At the nose of a dental turbine's spindle, the bur needs a guide that limits its side play to 0.03 mm. Take the spindle's front end as datum. Its bore is 2.360 to 2.363 mm and free for 1.05 mm, up to the chuck. A precision bearing sits on the outside from 0.65 mm back, and its seat must not be swollen. Ahead of the datum there is 0.9 mm of room, over which a disc with a 3.15 mm bore must pass on its way to the spindle.

Shanks are 1.59 to 1.60 mm and are pushed in by hand. The chuck grips them 7.4 mm behind the datum, and 2 N acts sideways 9.8 mm ahead of it. Make 10,000 a year, for oil, spray and steam.

The side load levers about the chuck: 2 × 17.2 / 7.9 = 4.4 N at the guide's mouth. Each bur change rubs there too, so I choose stainless 420, hardened and polished inside.

A 3.14 mm head, 0.7 mm long, carries the guide forward and lets the disc pass. Behind it, a 2.37 mm land is pressed into the spindle. The land is only 0.6 mm long, so it ends 0.05 mm short of the bearing. The rest of the 1 mm plug is 2.35 mm and merely pilots.

The bore is made at 1.608 to 1.614 mm because the press fit closes it round the land; I expect 1.602 to 1.612 mm there. The head's bore hardly closes, so play can reach 0.024 mm. A 0.2 mm countersink leads the shank in.

It is turned, drilled and reamed, and after hardening its outside is ground true to the bore.

The model, in OpenSCAD:

```openscad
// Guide bush. Its head is the nose collar. It is pressed in ahead of the front bearing, and only pilots under it.

$fn = 96;

EDGE = 0.05;
CHAMFER = 0.1;
FIT = 0.01; // a pressed land is this much over its bore, and a pilot this much under
DAM_BORE = 3.15;
COLLAR_D = DAM_BORE - FIT; // the collar pilots the air dam, and its countersink the bur
COLLAR_L = 0.7;
LEAD_IN = 0.2;
NOSE_BORE = 2.36;
BUSH_L = 1;
BUSH_LAND = 0.6;
GUIDE_D = 1.608; // guides an ISO 1797 type 3 shank once its press fit has closed it

collar_r = COLLAR_D / 2;
land_r = (NOSE_BORE + FIT) / 2;
pilot_r = (NOSE_BORE - FIT) / 2;
guide_r = GUIDE_D / 2;

rotate_extrude()
    polygon([
        // pilot
        [guide_r, -BUSH_L],
        [pilot_r - EDGE, -BUSH_L],
        [pilot_r, -BUSH_L + EDGE],
        [pilot_r, -BUSH_LAND],
        // land
        [land_r, -BUSH_LAND],
        [land_r, 0],
        // collar
        [collar_r - EDGE, 0],
        [collar_r, EDGE],
        [collar_r, COLLAR_L - CHAMFER],
        [collar_r - CHAMFER, COLLAR_L],
        // countersink
        [guide_r + LEAD_IN, COLLAR_L],
        [guide_r, COLLAR_L - LEAD_IN]
    ]);
```
